- Core of a 120 mm mecanum wheel with ten split rollers. Datum: wheel centre, z outboard.
- Roller pins cross a 49 mm radius at 45° to the axle, every 36°. Seen from outboard, each leans clockwise towards the outboard end.
- Every pin turns in a bush, 8.04 mm outside, that is a press fit in an 8 mm hole. The two half rollers leave a 4 mm gap for whatever holds the bush.
- Axle: 10 mm, with a 3 x 3 x 10 key standing 1.2 mm out of it. Peak torque 6.5 N m.
- Plastic covers on both faces, M3 screws on a 31.5 mm radius, midway between rollers.
- Load: 115 N on a roller, up to 22.5 mm along its pin from the middle, first on one side and then on the other.
- Twenty a year, in wet soot.

The 4 mm gap decides the part. Each bush sits in a slanted lug 3 mm thick, which leaves 0.5 mm on each side for the half rollers. The off-centre load bends the lug with 115 x 22.5 = 2590 N mm. Over about 14 mm of width that is 2590 / (14 x 3² / 6) = 123 MPa, reversing as the wheel turns.

The pressed bush adds an estimated 230 MPa round its hole at the tightest fit. That is close to the yield of 6061, so the spider is 7075. The key bears 1300 N on about 7 x 1.2 mm, or 155 MPa, which the same alloy takes.

It is milled from a 12 mm slice of bar. The middle is a ten-sided disc, 71 mm across flats, with a 12 mm wide finger on each flat. A 10 mm wide cut on both sides of each finger leaves the 45° lug. The fingers end at a 55.5 mm radius, inside the rolling circle.

CAD program (CadQuery, mm):

```python
"""Left spider."""

import math
import cadquery as cq

LEAD = 0.4  # lead-in chamfers
AXLE_SEAT = 10
KEYS = {"gear": (4, 8, 2.5, 1.8), "hub": (3, 10, 1.8, 1.4)}  # DIN 6885: width, length, depth in shaft and in hub
ROLLERS, ROLLER_ANGLE, ROLLER_CIRCLE = 10, 45, 49
ROLLER_BUSH = (8, 10)
SPIDER_T, SPIDER_FLAT, LUG_W, LUG_T, LUG_TOP, LUG_ROOT = 12, 35.5, 12, 3, 55.5, 3
LUG_CUT, LUG_CUT_RUN = 10, (-12, 9)
HUB_BOLT_R = 31.5


def led_in(d, depth):
    """Cutter for a through bore under z = 0, with a lead-in at both mouths."""
    r = d / 2
    return (
        cq.Workplane("XZ")
        .polyline([(0, 0), (r + LEAD, 0), (r, -LEAD), (r, LEAD - depth), (r + LEAD, -depth), (0, -depth)])
        .close()
        .revolve(360, (0, 0), (0, 1))
    )


def turn(x, y, angle):
    a = math.radians(angle)
    return (x * math.cos(a) - y * math.sin(a), x * math.sin(a) + y * math.cos(a))


def spider_outline():
    side = LUG_W / 2
    corner = SPIDER_FLAT * math.tan(math.pi / ROLLERS)
    mid = LUG_ROOT * (1 - math.sqrt(0.5))  # middle of a root fillet, from the flat and from the lug's side
    outline = cq.Workplane("XY", origin=(0, 0, -SPIDER_T / 2)).moveTo(*turn(SPIDER_FLAT, -corner, 90))
    for k in range(ROLLERS):
        a = 90 + 360 * k / ROLLERS
        outline = (
            outline.lineTo(*turn(SPIDER_FLAT, -side - LUG_ROOT, a))
            .threePointArc(turn(SPIDER_FLAT + mid, -side - mid, a), turn(SPIDER_FLAT + LUG_ROOT, -side, a))
            .lineTo(*turn(LUG_TOP, -side, a))
            .lineTo(*turn(LUG_TOP, side, a))
            .lineTo(*turn(SPIDER_FLAT + LUG_ROOT, side, a))
            .threePointArc(turn(SPIDER_FLAT + mid, side + mid, a), turn(SPIDER_FLAT, side + LUG_ROOT, a))
            .lineTo(*turn(SPIDER_FLAT, corner, a))
        )
    return outline.close()


def roller_seat(k, hand):
    """The middle of a roller pair: z along its pin, x away from the axle."""
    spoke = cq.Location((0, 0, 0), (0, 0, 1), 90 + 360 * k / ROLLERS)
    return spoke * cq.Location((ROLLER_CIRCLE, 0, 0), (1, 0, 0), -hand * ROLLER_ANGLE)


hand = -1

width, _, _, deep = KEYS["hub"]
start, end = LUG_CUT_RUN

# flanks of a lug and the bore for its roller pin
lug_cutter = (
    cq.Workplane("YZ", origin=(SPIDER_FLAT - ROLLER_CIRCLE, 0, 0))
    .pushPoints([(side * hand * (start + end) / 2, side * (LUG_T + LUG_CUT) / 2) for side in (-1, 1)])
    .slot2D(end - start + LUG_CUT, LUG_CUT)
    .extrude(LUG_TOP)
    .union(cq.Workplane("XY").cylinder(2 * LUG_T, ROLLER_BUSH[0] / 2))
)

star = spider_outline().extrude(SPIDER_T)
for k in range(ROLLERS):
    star = star.cut(cq.Workplane(obj=lug_cutter.val().moved(roller_seat(k, hand))))

result = (
    star.cut(led_in(AXLE_SEAT, SPIDER_T).translate((0, 0, SPIDER_T / 2)))
    .cut(cq.Workplane("XY").box(AXLE_SEAT / 2 + deep, width, 2 * SPIDER_T, centered=(False, True, True)))
    .cut(
        cq.Workplane("XY", origin=(0, 0, -SPIDER_T / 2))
        .polarArray(HUB_BOLT_R, 0, 360, ROLLERS)
        .circle(1.5)
        .extrude(SPIDER_T)
    )
)
```
